This is the wearing part of a ball joint that swings twice a second or more over a food belt, without grease. It sits between a hardened, ground stainless ball of Ø20 and an aluminium housing.

From the ball's centre, the housing's bore is Ø24, its floor lies 8 mm behind and its face 2 mm in front. A groove of Ø24.9 runs from 1 mm behind to 0.6 in front. The floor has a Ø17 hole for a punch.

Springs hold the joint together, and staff must be able to lift the ball out freely. The load acts square to the bore's axis, up to 1.3 kN in either direction. The liner must stay in the housing when the ball is out, and be replaceable. Yearly need: 2,400.

Running dry on polished steel suits acetal, which is also springy enough to snap into place. It is turned from rod in one chucking.

The seat is Ø20.06, 0.06 mm over the ball. Behind the ball's centre it is spherical. In front it runs straight for 1.5 mm and then flares, so the ball lifts out freely. The side load bears on about 136 mm² of the spherical part, which gives 1,300 / 136 = 9.6 MPa.

A barb round the outside stands 0.35 mm proud and springs into the housing's groove. It slopes both ways, so the liner can be pushed in and driven out again. The rear eye is Ø13, smaller than the housing's Ø17 hole, which leaves a 2 mm ledge for the punch. The wall is about 2 mm at the ball's equator.

CAD program (CadQuery, mm):

```python
"""Liner."""

import math
import cadquery as cq

LEAD_IN = 0.5


def polar(radius, angle):
    return radius * math.cos(math.radians(angle)), radius * math.sin(math.radians(angle))


BALL_D = 20
BALL_PLAY = 0.06
SOCKET_FACE = 2
LINER_D = 24
LINER_DEPTH = 8
LINER_EYE = 13
BARB = 0.35
BARB_Z = (-0.9, 0.1, 0.5)


def liner_section():
    """The liner opens toward +z; the barb round its mouth, sloped both ways, springs into the socket's groove."""
    seat, outer, eye = (BALL_D + BALL_PLAY) / 2, LINER_D / 2, LINER_EYE / 2
    lip = (eye, -math.sqrt(seat**2 - eye**2))
    return (
        cq.Workplane("XZ")
        .moveTo(*lip)
        .threePointArc(polar(seat, -20), (seat, 0))
        .lineTo(seat, SOCKET_FACE - LEAD_IN)
        .lineTo(seat + LEAD_IN, SOCKET_FACE)
        .lineTo(outer, SOCKET_FACE)
        .lineTo(outer, BARB_Z[2])
        .lineTo(outer + BARB, BARB_Z[1])
        .lineTo(outer, BARB_Z[0])
        .lineTo(outer, LEAD_IN - LINER_DEPTH)
        .lineTo(outer - LEAD_IN, -LINER_DEPTH)
        .lineTo(eye, -LINER_DEPTH)
        .close()
    )


result = liner_section().revolve(360, (0, 0, 0), (0, 1, 0))
```
